Job: a pale, smooth cover for the front and outside of a humanoid robot's left forearm. Annual need is 30, without tooling.

Take the elbow's centre as datum, with the arm hanging. You fix to a flat plate whose outer face is 28 mm outboard; it has M3 threads 34 and 51 mm below the centre. Inside lie a fixed drum of 43 mm on the forearm's axis, 55 to 93 mm down, and below it a wrist that turns 90° each way. The wrist is 40 mm across from 97 to 115 mm down and tapers to 25 mm at 224.

The elbow's drum, 55 mm across, lies crosswise through the datum, and the forearm folds forward by 130°, toward the bracket that rises from the drum to the upper arm. In its front that bracket has a hollow of 7 mm radius for your top edge, centred 36 mm above the datum and 5 mm ahead of it. So start no higher than 20 mm below the centre, and stay within 31 mm ahead of the axis and 36 mm outboard. Your front edge must also clear the hollow's wall at full fold, which these limits alone don't ensure. Plugs and a cable need the inner and rear side open.

Only two sides may be covered, so I treat this as a leaf and not as a tube. It starts as a rounded tube with a 2 mm wall that follows the forearm's taper. Slanting cuts then take away the back and most of the inner side, where the plugs are, and bring the lower end to a point on the outside, about 149 mm down. The wrist turns inside with about 3 mm to spare.

The top begins 22 mm below the elbow's centre and passes the elbow's drum with more than 3 mm of air. At full fold its front edge dips into the bracket's hollow and clears it by 1.8 mm, the tightest place.

On the outside the shell lies close to the mounting plate, so the posts are short: the M3 heads bear on 3 mm of material and sit in wells, below the surface.

Thirty a year wouldn't pay for a mould. It is printed in PA12 and painted white.

The model, in build123d:

```python
"""Left forearm cover."""

import functools
import math
from bisect import bisect
from dataclasses import dataclass
from itertools import accumulate
from build123d import *

X, Y, Z = Vector(1, 0, 0), Vector(0, 1, 0), Vector(0, 0, 1)
ORIGIN = Vector(0, 0, 0)
FAR = 400  # beyond any piece
WALL = 2  # covers
CLEARANCE = {2.5: 2.9, 2.9: 3.4, 3: 3.4, 4: 4.5, 5: 5.5, 6: 6.6, 8: 9}
BUTTON = "ISO7380"


@dataclass
class Screws:
    """Like screws: where their heads bear, the way they point, and how much they clamp."""
    kind: str
    d: float
    length: float
    grip: float
    way: Vector
    spots: list


def mount(at, back, clock):
    """A plane at a point, with z along back and x along clock. The elbow's lies on the inner face of the mounting plate."""
    return Plane(origin=at, x_dir=clock, z_dir=back)


ARM_PLATE = 6
ELBOW = mount((22, 0, 0), -X, Y)
DOWNWARD = Plane(origin=ORIGIN, x_dir=-Z, z_dir=-Y)  # rows run down a limb: distance, x, x, behind, in front
FOREARM_ROWS = [(22, -22, 34, -26, 26, 2.8, 0), (60, -28, 34, -29, 29, 2.5, 0), (100, -27, 30, -27, 27, 2.2, 0), (152, -22, 23, -22, 22, 2, 0)]
FOREARM_SCREWS = Screws(BUTTON, 3, 8, 3, -X, [(ELBOW.origin.X + ARM_PLATE + 3, 0, z) for z in (-34, -51)])


def section(x, y0, y1, z0, z1, n, mid, slope, side, relief=None):
    """The outline across X at x: y0 to y1 wide at height mid, z0 to z1 high. n: 2 an ellipse, 3 full, 6 nearly square; (above, below) if they differ. Both halves lean in from mid by slope, the draft."""
    y, half, edges = (y0 + y1) / 2, (y1 - y0) / 2, []
    for high, power in zip((z1 - mid, z0 - mid), n if isinstance(n, tuple) else (n, n)):
        if abs(high) < 1e-6:
            edges.append(Edge.make_line((x, y1, mid), (x, y0, mid)))
            continue
        lean = min(slope * abs(high), 0.6 * half)
        turns = [k * math.pi / 400 for k in range(401)]
        rise = [abs(math.sin(t)) ** (2 / power) if 0 < k < 400 else 0 for k, t in enumerate(turns)]
        fine = [Vector(x, y + (half - lean * r) * math.copysign(abs(math.cos(t)) ** (2 / power), math.cos(t)), mid + high * r) for t, r in zip(turns, rise)]
        fine, count = ([p + Z * relief(p.X, p.Y) * r ** 2 for p, r in zip(fine, rise)], 24) if relief else (fine, 12)
        run = [0, *accumulate((b - a).length for a, b in zip(fine, fine[1:]))]
        spots = [(bisect(run, s := run[-1] * k / count) - 1, s) for k in range(1, count)]
        points = [fine[0], *(fine[i] + (fine[i + 1] - fine[i]) * ((s - run[i]) / (run[i + 1] - run[i])) for i, s in spots), fine[-1]]
        ways = [Vector(0, -lean, way * high).normalized() * (run[-1] / count) for way in (1, -1)]
        edges.append(Edge.make_spline(points, ways, parameters=list(range(count + 1)), scale=False))
    return Wire([edges[side < 0], Edge.make_line((x, y0, mid), (x, y1, mid))] if side else edges)


def rounded(s, depth, how):
    """Rows that close the end s over depth: a "dome", a barrel about "y" or "z" (which narrows at its tip, for draft), or "flat" with an edge of that radius."""
    x, y0, y1, z0, z1, n, mid = s
    y, out = (y0 + y1) / 2, []
    for f in (0.12, 0.2, 0.3, 0.4, 0.5, 0.6, 0.7, 0.8, 0.87, 0.93, 0.97, 0.99, 1):
        fy, fz = {"dome": (f, f), "y": (1, f), "z": (f, 1 - (1 - f) ** 4 * 1.3), "flat": (1, 1)}[how]
        edge = abs(depth) * (1 - f) * (how == "flat")
        out.append((x + depth * (1 - math.sqrt(1 - f * f)), y + (y0 - y) * fy + edge, y + (y1 - y) * fy - edge, mid + (z0 - mid) * fz + edge, mid + (z1 - mid) * fz - edge, n, mid))
    return out


def even(rows):
    """Rows at even steps, on curves that pass through the given ones and never overshoot them: a loft through uneven sections bulges."""
    flat = [(*r[:5], *(r[5] if isinstance(r[5], tuple) else (r[5], r[5])), r[6]) for r in rows]
    steps = [math.hypot(b[0] - a[0], max(abs(v - u) for u, v in zip(a[1:5], b[1:5]))) for a, b in zip(flat, flat[1:])]
    rates = [[(v - u) / h for u, v in zip(a, b)] for a, b, h in zip(flat, flat[1:], steps)]
    slopes = [rates[0], *([2 * p * q / (p + q) if p * q > 0 else 0 for p, q in zip(a, b)] for a, b in zip(rates, rates[1:])), rates[-1]]
    out, count = [], min(max(round(sum(steps) / 15), 20), 40)
    for i in range(count):
        s, k = i * sum(steps) / (count - 1), 0
        while k < len(steps) - 1 and s > steps[k]:
            s, k = s - steps[k], k + 1
        t, h = s / steps[k], steps[k]
        r = [(1 + 2 * t) * (1 - t) ** 2 * a + t * (1 - t) ** 2 * h * p + t * t * (3 - 2 * t) * b + t * t * (t - 1) * h * q for a, b, p, q in zip(flat[k], flat[k + 1], slopes[k], slopes[k + 1])]
        out.append((*r[:5], (r[5], r[6]), r[7]))
    return out


def laid(rows, wall, start, end, past):
    rows = [(*r[:5], r[5] if len(r) > 5 else 2.5, r[6] if len(r) > 6 else (r[3] + r[4]) / 2) for r in rows]
    if wall:
        slope = lambda k, i: (rows[min(k + 1, len(rows) - 1)][i] - rows[max(k - 1, 0)][i]) / (rows[min(k + 1, len(rows) - 1)][0] - rows[max(k - 1, 0)][0])
        rows = [(r[0], *(r[i] + wall * math.hypot(1, slope(k, i)) * (1 if i % 2 else -1) for i in range(1, 5)), *r[5:]) for k, r in enumerate(rows)]
    for way, how in ((1, start), (-1, end)):
        first, rest = (rows[0], rows[1:]) if way > 0 else (rows[-1], rows[-2::-1])
        first = (first[0] + way * (wall if how else -past * bool(wall)), *first[1:])
        rows = ((rounded(first, way * max(how[0] - wall, 1), how[1]) if how else [first]) + rest)[::way]
    return even(rows)


def body(rows, wall=0.0, start=None, end=None, side=0, past=1.0, draft=1.5, at=Plane.XY, relief=None):
    """A smooth solid along X through rows (x, y0, y1, z0, z1, n, mid); n and mid may be left off; mid = z0 (a flat bottom) is for solid bodies with square or dome ends only.
    start, end: (depth, "dome", "y", "z" or "flat") closes that end inside the first or last x, round or with an edge radius, and the next row lies further in than depth; None cuts it square and leaves it open.
    With wall: the room inside, which runs past an open end. side: 1 or -1 gives only what lies above or below mid; a room then reaches 1 past it, so that a half shell is the one less the other. at: where X, Y and Z lie. relief(x, y) raises the upper face."""
    rows = [(*r[:6], r[6] - side * bool(wall)) for r in laid(rows, wall, start, end, past)]
    near = [(rows[max(k - 1, 0)], rows[min(k + 1, len(rows) - 1)]) for k in range(len(rows))]
    steep = [min(math.hypot(1, max(abs(b[1] - a[1]), abs(b[2] - a[2])) / (b[0] - a[0])), 4) for a, b in near]
    return Solid.make_loft([at * section(*r, math.tan(math.radians(draft)) * s, side, relief) for r, s in zip(rows, steep)])


def contour(*rounds):
    """The face inside a line drawn anticlockwise round circles (u, v, radius); a negative radius is a hollow, none a corner."""
    rounds = [(Vector(c[0], c[1]), c[2] if len(c) > 2 else 0) for c in rounds]
    runs = []
    for (a, ra), (b, rb) in zip(rounds, rounds[1:] + rounds[:1]):
        heading = math.atan2((b - a).Y, (b - a).X) + math.asin((ra - rb) / (b - a).length)
        out = Vector(math.sin(heading), -math.cos(heading))
        runs.append((a + out * ra, b + out * rb))
    edges = []
    for (start, end), (following, _) in zip(runs, runs[1:] + runs[:1]):
        edges.append(Edge.make_line(start, end))
        if (following - end).length > 1e-6:
            edges.append(Edge.make_tangent_arc(end, end - start, following))
    return Face(Wire(edges))


def outline(*corners):
    """The face inside corners (u, v, radius), each rounded by its radius."""
    points = [Vector(c[0], c[1]) for c in corners]
    if sum(a.cross(b).Z for a, b in zip(points, points[1:] + points[:1])) < 0:
        return outline(*corners[::-1])
    rounds = []
    for k, corner in enumerate(corners):
        radius = corner[2] if len(corner) > 2 else 0
        back, on = (points[k - 1] - points[k]).normalized(), (points[(k + 1) % len(points)] - points[k]).normalized()
        centre = points[k] + (back + on) * (radius / abs(back.cross(on).Z) if radius else 0)
        rounds.append((centre.X, centre.Y, math.copysign(radius, on.cross(back).Z)))
    return contour(*rounds)


def across(axis, at, face):
    """A face laid square to an axis: its u and v are y and z across "x", x and z across "y", x and y across "z"."""
    return {"x": Plane.YZ.offset(at), "y": Plane.XZ.offset(-at), "z": Plane.XY.offset(at)}[axis] * face


def pad(axis, start, end, face, mode=Mode.ADD):
    extrude(across(axis, start, face), amount=end - start, dir={"x": X, "y": Y, "z": Z}[axis], mode=mode)


def pocket(axis, start, end, face):
    pad(axis, start, end, face, Mode.SUBTRACT)


def holes(spots, way, profile, at=Plane.XY, mode=Mode.SUBTRACT):
    """A hole of the profile (diameter, depth) at each spot."""
    points = [(0, profile[0][1]), *profile] + ([(0, profile[-1][1])] if profile[-1][0] else [])
    hole = Solid.revolve(Plane.XZ * Face(Wire.make_polygon([(d / 2, z) for d, z in points])), 360, Axis.Z)
    add([at.location * Plane(origin=spot, z_dir=way).location * hole for spot in spots], mode=mode)


def wells(screw_sets, within):
    """Hollow posts from a cover's wall down to the frame, each with a screw at its bottom."""
    for screws in screw_sets:
        for spot in screws.spots:
            foot = Plane(origin=Vector(spot) + screws.way * screws.grip, z_dir=-screws.way)
            add(Solid.make_cylinder(5, 90, foot) & within)
        holes(screws.spots, screws.way, [(6.6, -90), (6.6, 0), (CLEARANCE[screws.d], 0), (CLEARANCE[screws.d], screws.grip)])


def shell(rows, at, **ends):
    add(body(rows, at=at, draft=0, **ends))
    add(body(rows, WALL, at=at, draft=0, **ends), mode=Mode.SUBTRACT)


def mid_wall(rows, at, **ends):
    return body(rows, WALL / 2, at=at, draft=0, **ends)


@functools.cache
def make_left_forearm_cover():
    """A leaf over the front and the outside, with its point toward the wrist."""
    with BuildPart() as cover:
        shell(FOREARM_ROWS, DOWNWARD)
        pad("y", -FAR, 12, outline((40, -166), (40, -10), (4, -10), (-25, -42, 30), (-25, -100, 30)), Mode.INTERSECT)
        pocket("z", -FAR, 0, outline((-60, -26), (40, 24), (-60, 24)))
        wells([FOREARM_SCREWS], mid_wall(FOREARM_ROWS, DOWNWARD))
    return cover.part


result = make_left_forearm_cover()
```
